A catch in a fishing reel has to be pressed lightly onto its ratchet wheel, clockwise as seen from above. Design the spring.

The catch turns on a 3.5 mm pin standing on a plate. Take the pin's axis and the plate's upper face as datum. The catch lies at z 0.1 to 1.6, and the pin's 6 mm head begins at z 4.5; the spring lives between them. The catch has a 1.2 mm hole at radius 5.5 mm, −5°. The plate, 1.5 mm thick, has another at radius 5.5 mm, 190°.

In winding, the teeth lift the catch anticlockwise, ten times per crank turn; a switch can also hold it lifted, by 12° at most. The spring must neither bind on the pin nor jump out of its holes. Salt water, no maintenance. One per reel, 20,000 a year.

With a pin already there, a torsion spring round it needs no seat of its own. I coil it from 0.6 mm stainless 301 spring wire, which needs no plating, and stress relieve it.

The coil has just over three turns at 4.6 mm mean diameter, so it is 4.0 mm inside. Hooking it in and lifting the catch wind it tighter, by some 0.13 mm in all, and the 0.5 mm over the pin leaves room for that. With a pitch of 0.65 mm the coil is 2.6 mm high and fits the 2.9 mm under the head. It is narrower than the head, which keeps it on.

The lower leg bends down into the catch and stops short of the plate, so it can't scrape. The upper leg bends down past the catch into the plate's hole and stops short of its back.

The rate is about 25 N mm per radian, so a 12° lift adds some 5 N mm and about 250 MPa. That is modest for this wire and leaves room for preload.

The preload comes from the free form. Coiled to the shape that it has when fitted, the spring would not press at all with the catch down. So I draw it free, with the lower leg 25° further clockwise than it sits in the resting catch, and hooking it in winds it up. The coil's play on the pin takes up about 5° of that; the other 20° press with some 9 N mm, which rises to 14 N mm and about 660 MPa at full lift.

The part in CadQuery (millimetres):

```python
"""Pawl spring, drawn free. It sits on the catch's pin and is hooked in the catch (the dog) and the plate.

Z = 0 is the middle of the coil's lowest wire, 2.05 mm above the plate's upper face.
"""

from math import acos, atan2, cos, degrees, pi, radians, sin
import cadquery as cq


def spot(radius, angle):
    return cq.Vector(radius * cos(radians(angle)), radius * sin(radians(angle)), 0)


EYE_D = 1.2
PRELOAD = 25  # degrees that the lower leg is wound up, anticlockwise, to hook it into the resting catch
FREE_EYE = spot(5.5, -5 - PRELOAD)  # the catch's hole, at -5, turned back to where the free leg points
DOG_ANCHOR = spot(5.5, 190)


def wire_spring(wire, coil, turns, hand, lower, upper, tips, hole):
    """A torsion spring's sizes about its coil. Its legs end in holes at lower and upper, and each tip bears on the side that it pushes."""
    ways = [cq.Vector(0, 0, way * hand).cross(at) for way, at in ((1, lower), (-1, upper))]
    ends = [at + way.normalized() * ((hole - wire) / 2) for at, way in zip((lower, upper), ways)]
    start, stop = [degrees(atan2(at.y, at.x) + way * hand * acos(coil / at.Length)) for at, way in zip(ends, (1, -1))]
    wrap, pitch = hand * (stop - start) % 360 + 360 * turns, wire + 0.05
    rise = cq.Vector(0, 0, pitch * wrap / 360)
    return dict(wire=wire, coil=coil, hand=hand, start=start, wrap=wrap, pitch=pitch,
                legs=[(tip, at + z, spot(coil, a) + z)
                      for at, tip, a, z in zip(ends, tips, (start, stop), (cq.Vector(0, 0, 0), rise))])


PAWL_SPRING = wire_spring(0.6, 2.3, 3, -1, FREE_EYE, DOG_ANCHOR, (-1.7, -5.4), EYE_D)


def torsion_spring(wire, coil, hand, start, wrap, pitch, legs):
    """Its coil rises from z = 0 round the origin."""
    helix = cq.Wire.makeHelix(pitch, pitch * wrap / 360, coil, lefthand=hand < 0)
    spring = (
        cq.Workplane(cq.Plane(origin=(coil, 0, 0), normal=(0, hand * 2 * pi * coil, pitch)))
        .circle(wire / 2 + 0.01)
        .sweep(helix, isFrenet=True)
        .rotate((0, 0, 0), (0, 0, 1), start)
    )
    for tip, corner, root in legs:
        along = root - corner
        # x runs from the corner to the coil, y is up
        path = (
            cq.Workplane(cq.Plane(origin=corner, xDir=along, normal=along.cross(cq.Vector(0, 0, 1))))
            .moveTo(0, tip)
            .lineTo(0, -wire)
            .tangentArcPoint((wire, 0), relative=False)
            .lineTo(along.Length + 0.1, 0)
            .wire()
        )
        leg = (
            cq.Workplane("XY", origin=(corner + cq.Vector(0, 0, tip)).toTuple())
            .circle(wire / 2)
            .sweep(path.val())
        )
        spring = spring.union(leg)
    return spring


result = torsion_spring(**PAWL_SPRING)
```
